Sixty times a year we need a platform for the drive of a vertical shaft. It lies on four hexagon posts, tapped M12, on a 260 mm square round the shaft. The shaft is the origin, with x towards the motor.

The gears need their axes 90 mm apart. A bronze bush, 24.04 mm outside, is pressed into the platform and runs on the shaft, so that the shaft and not the posts sets this distance. The gearmotor stands at x = 90 with a 23.95 mm pilot and M5 screws on a 58 mm square. It weighs 1.5 kg and gives 3 N m; the teeth push with up to 177 N.

Also on top:
- switch carrier, M5 at (−60, ±35)
- terminal strip, M4 at (−77, −95) and (57, −95)
- capacitor, M4 at (71, 95)
- resistor, M3 at (−59.2, 85.1) and (−40.9, 104.9)
- earth wire, M5 at (−135, −70)

Lifting straps leave 424 mm of width.

Two holes matter most here: the bush's and the motor's pilot, both 24 mm and 90 mm apart. They fix the gear mesh. The plate is laser cut from steel sheet, and these two are then reamed, because a laser edge is too rough for a press fit.

The four post holes are 13 mm for M12 bolts. That leaves 0.5 mm all round, so the plate can follow the shaft through its bush before it is bolted down. With tight post holes, bush and posts would fight over its position.

The sheet is 5 mm thick. That gives the M5 screws six full threads in the plate itself, so motor, switch carrier and earth wire need no nuts underneath, where the gears turn. The smaller M4 and M3 threads are tapped in it too.

At 300 mm square it reaches 20 mm beyond the post centres, and fits between the lifting straps with 62 mm to spare on each side. The corners are rounded to 15 mm.

The part in OpenSCAD (millimetres):

```openscad
// Motor plate.

$fn = 96;

POST_CLEAR = 13;  // M12
PLATE = 5;  // holds a full M5 thread
POST_SQUARE = 260;
MOTOR_PLATE = 300;
CORNER_R = 15;
MODULE = 1.5;
PINION_TEETH = 24;
WHEEL_TEETH = 96;
MOTOR_X = MODULE * (PINION_TEETH + WHEEL_TEETH) / 2;
MOTOR_HOLES = 58;
MOTOR_PILOT = 24;
SWITCH_X = -60;
SWITCH_SLOTS = 70;
GUIDE_D = 24;
CAPACITOR_AT = [40, 95];
CAPACITOR_EAR = 31;
RESISTOR_AT = [-50, 95];
RESISTOR_HOLES = [for (s = [-1, 1]) [s * 18.3 / 2, s * 19.8 / 2]];
STRIP_AT = [-10, -95];
STRIP_HOLES = 134;
MOTOR_SCREWS = [for (p = corners(MOTOR_HOLES, MOTOR_HOLES)) [MOTOR_X, 0] + p];
SWITCH_PLATE_SCREWS = [for (y = [-1, 1]) [SWITCH_X, y * SWITCH_SLOTS / 2]];
STRIP_SCREWS = [for (x = [-1, 1]) STRIP_AT + [x * STRIP_HOLES / 2, 0]];
RESISTOR_SCREWS = [for (p = RESISTOR_HOLES) RESISTOR_AT + p];
CAPACITOR_SCREW = CAPACITOR_AT + [CAPACITOR_EAR, 0];
MOTOR_BOND = [-135, -70];

function corners(w, h) = [for (x = [-1, 1], y = [-1, 1]) [x * w / 2, y * h / 2]];

module holes(d, places) {
    for (p = places)
        translate(p)
            circle(d = d);
}

linear_extrude(PLATE)
    difference() {
        offset(r = CORNER_R)
            square(MOTOR_PLATE - 2 * CORNER_R, center = true);
        circle(d = GUIDE_D);
        holes(POST_CLEAR, corners(POST_SQUARE, POST_SQUARE));
        translate([MOTOR_X, 0])
            circle(d = MOTOR_PILOT);
        // threads
        holes(5, concat(MOTOR_SCREWS, SWITCH_PLATE_SCREWS, [MOTOR_BOND]));
        holes(4, concat(STRIP_SCREWS, [CAPACITOR_SCREW]));
        holes(3, RESISTOR_SCREWS);
    }
```
